Mains terminals, a blower starter and fuses need a closed home on an upright sheet wall inside a compressor, where oil and water pipes run nearby; 400 are made a year. From the box's centre, the wall has M6 threads on the centre line at heights of +145, +25 and -150 mm, the last for earth, and 35 mm to each side at -5 and -125 mm. The three devices are screwed there in pairs of holes, are each 140 mm high and stand up to 95 mm deep. An inverter begins 100 mm to one side, screw heads begin 96 mm to the other, and the wall ends 215 mm above. Two cables need M32 glands and three need M20, and a lid, drawn to suit, closes the front.

Water runs down, so every cable enters through the floor of the box. Two M32 holes lie side by side near the back, and three M20 holes in front of them.

The box is 170 mm wide, which leaves room for the lid's rim between the inverter and the screw heads. It is 390 mm high and 115 mm deep, so the deepest device stays 16 mm behind the front lips.

The back has seven 7 mm holes on the wall's threads. The screws that hold the devices and the earth terminal also hold the box, so it needs none of its own.

It is galvanised DX51D sheet, 2 mm, laser-cut and folded, with no paint to scrape off under the earth terminal. The top and the floor end in 28 mm lips with clinch nuts for the lid's four M6 screws. The corners are left open by the folding and are sealed afterwards.

CAD program (OpenSCAD, mm):

```openscad
/*
Switch box, drawn lying on its back: from the middle of the back, x runs across the wall, y up it and z out from it.

BOX_Z and the heights in MODULES and BOX_EARTH are measured from the floor under the compressor.
*/

$fn = 96;
eps = 0.01;

SKIN_T = 2;
PANEL_LIP = 28;
CLEAR = 7;  // holes for the enclosure's M6 screws
CLINCH = 8.7;  // and their clinch nuts
BOX = [170, 390, 115];
BOX_Z = 865;
BOX_GLANDS = concat(
    [for (x = [-42, 42]) [32, [x, 38]]],
    [for (x = [-50, 0, 50]) [20, [x, 78]]]
);  // supply, inverter, dryer, blower, run contact
LID_HOLES = [for (x = [-55, 55], k = [-1, 1]) [x, k * (BOX[1] / 2 - 18)]];
MODULES = [[0, 950], [-35, 800], [35, 800]];  // power block, blower starter, fuse holder
MODULE_EAR = 60;
BOX_EARTH = [0, 715];

// A rectangle standing on the x axis, with its two lower corners rounded.
module trough(width, height, r) {
    hull() {
        for (x = [-1, 1] * (width / 2 - r))
            translate([x, r]) circle(r);
        translate([-width / 2, r]) square([width, height - r]);
    }
}

// A rectangle standing on the x axis, with all four corners rounded.
module tube(width, height, r) {
    translate([0, height / 2])
        offset(r) square([width - 2 * r, height - 2 * r], center = true);
}

// A sheet on z = 0 with four flanges folded up, corner to corner; the two along x have a lip.
module pan(t, length, width, depth, lip) {
    // the sheet with its two flanges along y
    rotate([90, 0, 0])
        linear_extrude(width - 4 * t, center = true)
            difference() {
                trough(length, depth, 2 * t);
                translate([0, t]) trough(length - 2 * t, depth, t);
            }

    // the sheet with its two lipped flanges along x
    rotate([90, 0, 90])
        linear_extrude(length - 4 * t, center = true)
            difference() {
                tube(width, depth, 2 * t);
                translate([0, t]) tube(width - 2 * t, depth - 2 * t, t);
                translate([-width / 2 + lip, depth / 2]) square([width - 2 * lip, depth]);
            }

    // beyond the bends the flanges run on to the corners
    for (x = [-1, 1] * (length - t) / 2)
        translate([x, 0, 2 * t])
            linear_extrude(depth - 2 * t)
                square([t, width - 2 * t - 0.4], center = true);
    for (y = [-1, 1] * (width - t) / 2)
        translate([0, y, 2 * t])
            linear_extrude(depth - 4 * t)
                square([length - 2 * t - 0.4, t], center = true);
}

// A cutter through a skin that lies on z = 0.
module skin_hole(d) {
    translate([0, 0, -eps]) cylinder(d = d, h = SKIN_T + 2 * eps);
}

MODULE_SCREWS = [for (m = MODULES, k = [-1, 1]) [m[0], m[1] + k * MODULE_EAR]];

difference() {
    pan(SKIN_T, BOX[0], BOX[1], BOX[2], PANEL_LIP);

    for (p = concat(MODULE_SCREWS, [BOX_EARTH]))
        translate([-p[0], p[1] - BOX_Z, 0]) skin_hole(CLEAR);

    for (p = LID_HOLES)
        translate([p[0], p[1], BOX[2] - SKIN_T]) skin_hole(CLINCH);

    for (g = BOX_GLANDS)
        translate([g[1][0], -BOX[1] / 2, g[1][1]])
            rotate([-90, 0, 0]) skin_hole(g[0] + 0.5);
}
```
